- Duty: carry a surge arrester's current to its earth braid, and hold the metal cap on its lower end for good, even with the braid taken off.
- Datum: underside of the cap, z = 0, up positive.
- Cap: 1.5 mm thick, 17 mm hole.
- Aluminium electrode above: a recess 15 mm across from z = 1.5 to 5, then an M14 × 2 thread to z = 29.5. An O-ring, 11 mm inside with 2.5 mm cord, must seal in the recess.
- Below: an M10 braid lug, washers of 2 and 1.8 mm, and an 8.4 mm nut at 20 Nm. The stud must not turn with the nut.
- Current: 16 kA for 0.2 s.
- Damp, sometimes under water.
- 3,000 a year.

Two threads with a collar between them do both jobs. I turn the stud from 22 mm hexagon brass, so the collar comes ready with spanner flats, and tin it.

The collar is 5 mm high and overlaps the cap's hole by at least 2.5 mm. The M14 end is tightened to 40 Nm and locked, twice the nut's torque, so the stud and cap stay put when the braid comes off. The braid's lug lies on the collar, so the current need not pass through the M10 thread.

The M14 end is 26 mm long and stops 3.5 mm short of the end of the tapped thread. Its thread relief, 11 mm across, doubles as the O-ring's groove: the 2.0 mm gap squeezes the cord by 20%. That neck is the stud's smallest section in the current's path, 95 mm². It takes 168 A/mm² in a fault and warms by about 130 K.

The M10 end is 33.5 mm long, which leaves 21 mm for the lug and spare thread.

CAD program (CadQuery, mm):

```python
"""Earth stud. The collar bears on the cap at z = 0."""

import math

import cadquery as cq

CAP_T = 1.5
STUD_D = 10
STUD_L = 33.5
STUD_POINT = 1
HEX_AF = 22
HEX_H = 5
SHANK_D = 14
SHANK_L = 26
SHANK_POINT = 1.5
RING_ID = 11
RING_CORD = 2.5
RECESS_DEPTH = 3.5

stud = (
    cq.Workplane("XY")
    .polygon(6, HEX_AF / math.cos(math.radians(30)))
    .extrude(-HEX_H)
    .faces("<Z")
    .workplane()
    .circle(STUD_D / 2)
    .extrude(STUD_L)
    .faces("<Z")
    .chamfer(STUD_POINT)
    .faces(">Z")
    .workplane()
    .circle(SHANK_D / 2)
    .extrude(SHANK_L)
    .faces(">Z")
    .chamfer(SHANK_POINT)
)

# the thread's relief holds the O-ring
relief = (
    cq.Workplane("XY")
    .workplane(offset=CAP_T)
    .circle(RING_ID / 2 + RING_CORD)
    .circle(RING_ID / 2)
    .extrude(RECESS_DEPTH)
)

result = stud.cut(relief)
```
